A feed screw's 6.35 mm end carries an outer belt pulley, and on one side of the machine an inner one too. Next to the outer pulley's hub it needs a further support against the belts' pull, about 150 N, mostly sideways. The support holds a flanged ball bearing, 15.88 mm outside and 5 mm wide, with a 17.9 x 1.1 mm flange. From the screw's axis, two standoffs with M4 threads end in one plane, 18.5 and 37.5 mm to the side on a level line; their places may be off by 0.2 mm, which must not bend the screw. Along the shaft, 11 mm are free for it, but only 7.6 mm of them lie between the standoffs' ends and the outer pulley's hub. An engraver has two such screws, so 600 supports are made a year.

This is a small flat link between a bearing and two standoffs. It is laser-cut from 6 mm 6061 aluminium, thicker than the bearing's 3.9 mm below its flange, and anodised with the seat masked. With the bearing's flange toward the outer pulley, plate and flange take 7.1 of the 7.6 mm in front of the standoffs.

The outline is a plain slot shape, 56.5 x 22 mm, with one end concentric with the bearing. That leaves 3 mm of wall round the seat. With 150 N across two such walls, 150 / (2 x 3 x 6) gives about 4 MPa.

A laser edge is too rough for a bearing, so the bore is reamed to 15.87 mm, a light press, with a lead-in. The two 4.5 mm holes give M4 screws 0.25 mm all round. The plate first finds its place on the screw, and only then is it tightened, so errors in the standoffs don't load the bearing.

The part in build123d (millimetres):

```python
"""Bearing plate."""

from build123d import *

PLATE_T = 6
OUTER_RACE_SEAT = 15.87
OUTER_POSTS = (18.5, 37.5)
OUTER_PLATE_W = 22
CLEAR = {2: 2.4, 2.5: 2.9, 3: 3.4, 4: 4.5, 5: 5.5, 6: 6.6}
LEAD_IN = 0.5
X, Y, Z = Vector(1, 0, 0), Vector(0, 1, 0), Vector(0, 0, 1)
CUT = Mode.SUBTRACT


def at(x, y, z, way=Z, along=None):
    """A place whose z axis points along way."""
    return Plane((x, y, z), x_dir=along, z_dir=way).location


def prism(way, sketch, start, end, mode=Mode.ADD):
    """Extrudes a sketch in (y, z), (x, z) or (x, y) along X, Y or Z."""
    plane = Plane.YZ if way == X else Plane.XZ if way == Y else Plane.XY
    extrude(Pos(way * start) * plane.location * sketch, amount=end - start, dir=way, mode=mode)


def slot(u, v, length, width, turn=0):
    with BuildSketch(mode=Mode.PRIVATE) as sketch:
        with Locations((u, v)):
            SlotOverall(length, width, rotation=turn)
    return sketch.sketch


def drill(places, d, depth, sink=0):
    """Holes from each place into the work; sink: the diameter of a 90 degree countersink or lead-in."""
    with Locations(*places):
        Cylinder(d / 2, depth, align=(Align.CENTER, Align.CENTER, Align.MAX), mode=CUT)
        if sink:
            Cone(d / 2, sink / 2, (sink - d) / 2, align=(Align.CENTER, Align.CENTER, Align.MAX), mode=CUT)


def seat(places, d, depth):
    """Reamed holes with a lead-in; the bearing's is M7 on its outside diameter, for a light press."""
    drill(places, d, depth, d + 2 * LEAD_IN)


with BuildPart() as plate:
    prism(Z, slot((OUTER_POSTS[1] - 3) / 2, 0, OUTER_POSTS[1] - 3 + OUTER_PLATE_W, OUTER_PLATE_W), 0, PLATE_T)
    seat([at(0, 0, PLATE_T)], OUTER_RACE_SEAT, PLATE_T)
    drill([at(x, 0, PLATE_T) for x in OUTER_POSTS], CLEAR[4], PLATE_T)

result = plate.part
```
